A delta robot's rods pivot on balls that sit in open acetal cups with a 16.06 mm spherical seat, held on only by springs. The part puts the ball's centre 24 mm from a flat seat with an M8 thread 16.5 mm deep, and the rod must swing 45° to either side of square to the stud; the rod's neck, 11 mm thick, passes the cup about 18 mm from the ball's centre and must not be touched. It has to bear 860 N across its axis and millions of dry swings among peat dust, it must come out again for service although nothing but its shank is in reach, and 144 are needed a year.

Peat dust would score a soft ball, so the stud is 420 stainless. It is turned with 0.05 mm of stock on the ball's radius, which is then hardened, ground to 16 mm and polished.

An 8 mm neck leaves the ball round right up to it. At 860 N the neck's foot, 14 mm from the centre, bears 860 x 14 / 50.3 = 240 MPa. The 13 mm collar starts 17 mm from the centre. At 45° its corner is 17 cos 45° - 6.5 sin 45° = 7.4 mm from the rod's axis, so it passes the 5.5 mm radius of the rod's neck with 1.9 mm to spare.

The collar seats on the flat and takes the bending off the thread. A 2.5 mm relief behind it lets it seat fully, and the thread ends 14 mm down, short of the hole's end. A 3 mm cross hole in the collar takes a pin spanner.

CAD program (CadQuery, mm):

```python
"""Ball stud. The ball is round right up to the neck, so that a rod swings 51 degrees to each side."""

import math
import cadquery as cq

BALL_D = 16
BALL_NECK = 8
STUD_L = 24
STUD_COLLAR = 13
STUD_COLLAR_L = 7
STUD_M, STUD_THREAD, STUD_RELIEF, STUD_CORE = 8, 14, 2.5, 6.2

end = -STUD_L - STUD_THREAD
stud = (
    cq.Workplane("XZ")
    .moveTo(0, end)
    .lineTo(STUD_CORE / 2, end)
    .lineTo(STUD_M / 2, end + 0.9)
    .lineTo(STUD_M / 2, -STUD_L - STUD_RELIEF)
    .lineTo(STUD_CORE / 2, -STUD_L - STUD_RELIEF)
    .lineTo(STUD_CORE / 2, -STUD_L)
    .lineTo(STUD_COLLAR / 2, -STUD_L)
    .lineTo(STUD_COLLAR / 2, STUD_COLLAR_L - STUD_L)
    .lineTo(BALL_NECK / 2, STUD_COLLAR_L + 3 - STUD_L)
    .lineTo(BALL_NECK / 2, -math.sqrt(BALL_D**2 - BALL_NECK**2) / 2)
    .threePointArc((BALL_D / 2, 0), (0, BALL_D / 2))
    .close()
    .revolve(360, (0, 0, 0), (0, 1, 0))
)

# for a pin spanner
pin_hole = (
    cq.Workplane("YZ", origin=(0, 0, STUD_COLLAR_L / 2 - STUD_L))
    .circle(3 / 2)
    .extrude(STUD_COLLAR, both=True)
)

result = stud.cut(pin_hole)
```
